Design the bar that supports a steering fin's shaft near the skin of a tapered tail. Distances run aft from the front plate's rear face, and radii from the hull's axis.

The bar spans from that plate to an end plate at 144.5 mm. Screws enter its ends at radius 79 in front and 61 behind, both M5. The cover lies on it at radius 90.9 in front, falling evenly to 71.3 at the end. Through the cover come two M5 screws for a fixed fin, at 32 and 60 mm, and an M4 at 90 mm.

The 12 mm fin shaft stands radially at 110 mm. Its flanged bush, 14 mm outside and 15 long, must seat at radius 51 to locate a lever below. The shaft's inner bush sits in a titanium bar on the axis, and the two must stay in line from a warm deck to 600 bar at 2 °C. The fin loads the outer bush with about 500 N. Seawater; eight a year.

Alignment at depth settles the material. A plastic bar would shrink away from the titanium bar that holds the inner bush, so this one is of titanium grade 2 too.

It is milled from plate: profiled, faced on both sides to 20 mm wide, then drilled, tapped and reamed in a jig. At eight a year that needs only standard cutters. The outer edge follows the cover, from radius 90.9 down to 71.3.

Inside, the bar is deep only from the shaft to the aft end, where a screw enters at radius 61. There its face lies at radius 51 as the bush's seat, and 25 mm of metal surrounds the reamed 14 mm bore, more than the bush is long. Farther forward the face steps out to radius 68, which saves weight and still leaves about 15 mm of thread for the rear fin screw. The step's corners have 10 mm radii, which an ordinary 12 mm end mill can cut. The end threads are 14 mm deep.

The model, in CadQuery:

```python
"""Bearer."""

import cadquery as cq

STERN_X = -1058
JOURNAL_L = 11
STATOR_L = 40
MOTOR_PITCH = STATOR_L + 2 * JOURNAL_L
TAIL_X, TAIL_END_X, TAIL_R, TAIL_END_R = STERN_X - 2 * MOTOR_PITCH, -1396, 96, 67
STOCK_X = -1300
FIXED_FIN_SCREWS = (-1222, -1250)
TAIL_PLATE_T = 8
END_PLATE_X = -1334.5
BEARER_W, BEARER_R, BEARER_SCREW_R, COVER_SCREW_X, PAD = 20, 51, (79, 61), -1280, 4
METRIC = {4: 0.7, 5: 0.8}  # thread pitch
PLATE_FACE = TAIL_X - TAIL_PLATE_T


def tail(x):
    """Radius of the tail cone."""
    return TAIL_R + (TAIL_END_R - TAIL_R) * (x - TAIL_X) / (TAIL_END_X - TAIL_X)


def tapped(point, normal, m, depth):
    """Cutter for a blind tapped hole; normal points out of the face."""
    pitch = METRIC[m]
    r = m / 2
    core = r - pitch / 2
    bottom = depth + 3 * pitch
    tool = (
        cq.Workplane("XZ")
        .polyline([(0, 1), (r, 1), (r, -depth), (core, -depth), (core, -bottom), (0, -bottom - 0.6 * core)])
        .close()
        .revolve(360, (0, 0), (0, 1))
    )
    return cq.Workplane(obj=tool.val().moved(cq.Location(cq.Plane(origin=point, normal=normal))))


def make_bearer():
    """One of four bars under the tail covers; it carries a stock's bush and a fixed fin.
    Here x runs forward, with the front plate's rear face at x = -1190, and z runs out from the hull's axis."""
    bearer = (
        cq.Workplane("XZ")
        .polyline([
            (PLATE_FACE, 68),
            (PLATE_FACE, tail(PLATE_FACE) - PAD),
            (END_PLATE_X, tail(END_PLATE_X) - PAD),
            (END_PLATE_X, BEARER_R),
            (STOCK_X + 18, BEARER_R),
            (STOCK_X + 42, 68),
        ])
        .close()
        .extrude(BEARER_W / 2, both=True)
        .edges("|Y")
        .filter(lambda e: END_PLATE_X + 1 < e.Center().x < PLATE_FACE - 1)
        .fillet(10)
    )

    fin_screws = cq.Workplane("XY").pushPoints([(x, 0) for x in FIXED_FIN_SCREWS]).circle(5 / 2).extrude(100)
    stock_bush = cq.Workplane("XY").center(STOCK_X, 0).circle(14 / 2).extrude(100)

    return (
        bearer
        .cut(tapped((PLATE_FACE, 0, BEARER_SCREW_R[0]), (1, 0, 0), 5, 14))
        .cut(tapped((END_PLATE_X, 0, BEARER_SCREW_R[1]), (-1, 0, 0), 5, 14))
        .cut(fin_screws)
        .cut(tapped((COVER_SCREW_X, 0, tail(COVER_SCREW_X) - PAD + 0.5), (0, 0, 1), 4, 10))
        .cut(stock_bush)
    )


result = make_bearer()
```
